- Input pinion of a planetary stage in a hip drive, turning with the motor's shaft.
- Shaft: ground steel, 5.00 mm, running right through.
- Axial datum: the face of the rotor's hub on the same shaft. The pinion is pushed up against it.
- Three planets on a radius of 10.8 mm: 18 teeth, module 0.6, 20 degrees. Their teeth lie from 0.3 to 5.3 mm from the datum.
- Torque: 0.85 N m at peak, both ways, shared by the three planets. About 1,300 rpm, in grease.
- Little backlash is wanted, since the leg reverses at every step.
- 2,000 a year.

A 10.8 mm centre distance and an 18-tooth planet leave 18 teeth for this wheel too. Each mesh carries 0.85 / (3 x 0.0054) = 52 N. Over 5 mm of tooth that is about 56 MPa at the root, which is mild. Wear from constant reversing decides the material: 16MnCr5, hobbed, case-hardened and ground in the bore. The teeth are thinned by only 0.04 mm for backlash.

A keyway would cut into the 2.2 mm of steel between bore and tooth root, so I rely on a press fit. The bore is 0.014 mm under the shaft. With 4.7 mm of grip and a friction of 0.12 it holds roughly 4.5 N m, more than five times the peak.

The wheel is 5.3 mm wide, so it covers the planets' full width when it sits against the hub. The bore has a 0.3 mm chamfer at each end, which leaves the 4.7 mm of grip. The hub end goes onto the shaft first: without a chamfer there, the press fit would have no lead-in and the bore's sharp edge would scrape the shaft.

The model, in build123d:

```python
"""First sun, the input pinion. Z = 0 is its end away from the rotor's hub; the hub's face, the brief's datum, is at Z = 5.3."""

import math
from build123d import *

MODULE = 0.6
SUN_TEETH = 18
BACKLASH = 0.04
PRESSURE = 20
FAST_Z = 20.2
STUB_R = 5.6  # radius to which the teeth are turned down on a wheel with a stub; this one has none
SHAFT_D = 5
SUN_TIGHT = 0.014
BELL_Z = 25.5


def sin(angle):
    return math.sin(math.radians(angle))


def cos(angle):
    return math.cos(math.radians(angle))


def tan(angle):
    return math.tan(math.radians(angle))


def polar(radius, angle):
    return radius * cos(angle), radius * sin(angle)


def outline(points, inset=0.0, z=0.0, slope=(0, 0), least=0.5):
    """A closed wire through (x, y, radius), counter-clockwise, drawn in by inset and laid on the plane z + slope . (x, y)."""
    corners = []
    for a, b, c in zip([points[-1], *points], points, [*points[1:], points[0]]):
        before, after = (Vector(p[1] - q[1], q[0] - p[0]).normalized() for p, q in ((a, b), (b, c)))
        p = Vector(b[:2]) + (before + after) * (inset / (1 + before.dot(after)))
        radius = b[2] if len(b) > 2 else 0
        radius = radius and max(radius - math.copysign(1, before.cross(after).Z) * inset, min(least, radius))
        corners.append((Vector(p.X, p.Y, z + slope[0] * p.X + slope[1] * p.Y), radius))
    ends, edges = [], []
    for (a, _), (b, radius), (c, _) in zip([corners[-1], *corners], corners, [*corners[1:], corners[0]]):
        come, go = (b - a).normalized(), (c - b).normalized()
        back = radius * tan(come.get_angle(go) / 2)
        ends.append((b - come * back, b + go * back, come))
    for (start, end, way), (following, _, _) in zip(ends, [*ends[1:], ends[0]]):
        if (end - start).length > 1e-6:
            edges.append(Edge.make_tangent_arc(start, way, end))
        if (following - end).length > 1e-6:
            edges.append(Edge.make_line(end, following))
    return Wire(edges)


def shape(points, plane=Plane.XY, inset=0.0):
    """The face inside an outline, on a plane."""
    face = Face(outline(points, inset))
    return plane * (face if face.normal_at().Z > 0 else -face)


def broken(profile):
    """A lathe profile (r, z, chamfer) with its chamfers drawn."""
    points = []
    for a, b, c in zip([profile[-1], *profile], profile, [*profile[1:], profile[0]]):
        if len(b) > 2:
            points += [tuple(Vector(b[:2]) + (Vector(p[:2]) - Vector(b[:2])).normalized() * b[2])[:2] for p in (a, c)]
        else:
            points.append(b)
    return points


def half_section(profile):
    return shape(broken(profile), Plane.XZ)


def flank(teeth, radius, thinner):
    """Half the angle that an involute tooth takes up at a radius."""
    pitch = MODULE * teeth / 2
    roll = math.degrees(math.acos(min(pitch * cos(PRESSURE) / radius, 1)))
    return 90 / teeth + math.degrees(tan(PRESSURE) - tan(roll) - thinner / (2 * pitch)) - PRESSURE + roll


def toothed(teeth, root, tip, thinner, first=0.0):
    """The face of a spur wheel, with a tooth at the angle first; with a negative thinner, the hole of an internal wheel."""
    low = max(root, MODULE * teeth / 2 * cos(PRESSURE))
    radii, edges = (low, (low + tip) / 2, tip), []
    for k in range(teeth):
        at = first + 360 * k / teeth
        rise, fall = ([polar(r, at + side * flank(teeth, r, thinner)) for r in radii] for side in (-1, 1))
        half = flank(teeth, low, thinner)
        edges += [Edge.make_three_point_arc(*rise), Edge.make_line(rise[-1], fall[-1]), Edge.make_three_point_arc(*fall[::-1])]
        floor = [polar(root, at + half), polar(root, at + 360 / teeth - half)]
        steps = [fall[0], *floor, polar(low, at + 360 / teeth - half)] if low > root else floor
        edges += [Edge.make_line(p, q) for p, q in zip(steps, steps[1:])]
    return Face(Wire(edges))


def pinion_teeth(thinner=BACKLASH):
    return toothed(SUN_TEETH, MODULE * (SUN_TEETH / 2 - 1.25), MODULE * (SUN_TEETH / 2 + 1), thinner)


FIRST_SUN = (SHAFT_D - SUN_TIGHT, BELL_Z - FAST_Z)


def pinion(bore, wide, stub=0):
    with BuildPart() as wheel:
        extrude(pinion_teeth(), wide)
        # The bore is chamfered at both ends; the one at Z = wide leads the wheel onto the shaft.
        revolve(half_section([(0, 0), (bore / 2 + 0.3, 0), (bore / 2, 0.3), (bore / 2, wide - 0.3), (bore / 2 + 0.3, wide), (0, wide)]), Axis.Z, mode=Mode.SUBTRACT)
        if stub:
            revolve(half_section([(STUB_R, wide - stub), (10, wide - stub), (10, wide), (STUB_R - 0.3, wide), (STUB_R, wide - 0.3)]), Axis.Z, mode=Mode.SUBTRACT)
    return wheel.part


result = pinion(*FIRST_SUN)
```
